This upright closes the left side of a sideboard case and carries a door and two shelves. The datum is the lower front corner of its inner face. Top and bottom boards, 450 deep, lie 552 apart and bear on its edges. The door's two hinge plates centre 55 back, at heights 92 and 476, each with screws 32 apart. The shelves' supports have 5 mm pins, 8 long, at 92 and 398 back; the middle settings are 172 and 354 up, with one step of 32 either way. A 6 mm back panel ends flush with the rear edge and laps 15.5 onto this part. The outside is wrapped in 0.5 cloth. A 40 kg child on the open door pulls or pushes each plate with about 460 N. The maker buys board no thicker than 25. We build 200 a year.

Hinge screws in the face and dowels in the edges both ask for plywood. I want a solid-looking 44, which isn't stock here, so two 22 boards are pressed into one blank and routed from the inner face.

The plate pilots are 2.5 across and 12 deep. Pin holes are 5 by 12, deep enough for the 8 mm pins, in two rows of six. Each edge has four dowel holes, 8 across and 25 deep, on the middle of the thickness, bored in a jig.

At the rear, a rebate 16 wide and 6 deep takes the back panel with 0.5 to spare, and two screw pilots hold it. The upright arrises are eased to 0.5 so that the cloth folds without cracking.

The part in CadQuery (millimetres):

```python
"""Left end. The origin lies on the inner face's lower edge at mid-depth, 225 behind the brief's datum; y runs back."""

import cadquery as cq

CLOTH = 0.5  # thickness, and the radius to which the wood is sanded under a fold
DEPTH = 450
END_T = 44
INNER_H = 552
BACK_T = 6
REBATE = 16
PIN_LEVELS = (172, 354)
PIN_ROWS, PIN_PITCH, PIN_HOLE = (-133, 173), 32, 12  # three holes at each level
PIN_D = 5
DOOR_T = 18
HINGE_Z = {1: (-184, 200), -1: (-200, 184)}  # from mid-height, 1 for a door hung on the left; staggered so that screws from both faces of the case's middle upright pass each other
PLATE_SCREWS = (-16, 16)
INSET_IN, INSET_T = 37, 5  # plate screws behind the door's back, and the plate's thickness
DOWEL_D, DOWEL_L, DOWEL_IN_BOARD, GLUE_ROOM = 8, 40, 16, 1
BACK_SCREW = (3, 25)
HINGE_SCREW = (3.5, 16)
PILOT = {3: 2, 3.5: 2.5, 4: 2.8}
CASE_DOWELS = (-160, -64, 64, 160)
BACK_SCREW_IN = 8
BACK_SCREW_Z = (100, 452)
FRONT, REAR = -DEPTH / 2, DEPTH / 2
BACK_Y, DOOR_Y = REAR - BACK_T, FRONT + DOOR_T
END_PLATE_Y = DOOR_Y + INSET_IN
STANDING = (True, True, False)


def holes(body, plane, points, d, depth):
    """Blind holes at the plane's points, bored against its normal."""
    return body.copyWorkplane(cq.Workplane(plane)).pushPoints(points).hole(d, depth)


def pilots(body, plane, points, screw, through):
    d, length = screw
    return holes(body, plane, points, PILOT[d], length - through + 1)


def plate_holes(hand, y):
    return [(y, INNER_H / 2 + z + dz) for z in HINGE_Z[hand] for dz in PLATE_SCREWS]


def bore_upright(body, middle, pin_depth):
    """Shelf pin rows in the face on x = 0, and dowel holes in both edges."""
    rows = [(y, z + k * PIN_PITCH) for y in PIN_ROWS for z in PIN_LEVELS for k in (-1, 0, 1)]
    body = holes(body, cq.Plane.named("YZ"), rows, PIN_D, pin_depth)
    for way, z in ((-1, 0), (1, INNER_H)):
        edge = cq.Plane(origin=(middle, 0, z), xDir=(0, 1, 0), normal=(0, 0, way))
        body = holes(body, edge, [(y, 0) for y in CASE_DOWELS], DOWEL_D, DOWEL_L - DOWEL_IN_BOARD + GLUE_ROOM)
    return body


side = -1

# Two 22 boards pressed together into one blank
end = (
    cq.Workplane("XY", origin=(side * END_T / 2, 0, 0))
    .box(END_T, DEPTH, INNER_H, centered=STANDING)
    .edges("|Z")
    .fillet(CLOTH)
)
end = end.cut(cq.Workplane("XY", origin=(0, REAR, 0)).box(2 * REBATE, 2 * BACK_T, INNER_H, centered=STANDING))
end = bore_upright(end, side * END_T / 2, PIN_HOLE)
end = pilots(end, cq.Plane.named("YZ"), plate_holes(-side, END_PLATE_Y), HINGE_SCREW, INSET_T)
end = pilots(
    end,
    cq.Plane.named("ZX", origin=(0, BACK_Y, 0)),
    [(z, side * BACK_SCREW_IN) for z in BACK_SCREW_Z],
    BACK_SCREW,
    BACK_T,
)

result = end
```
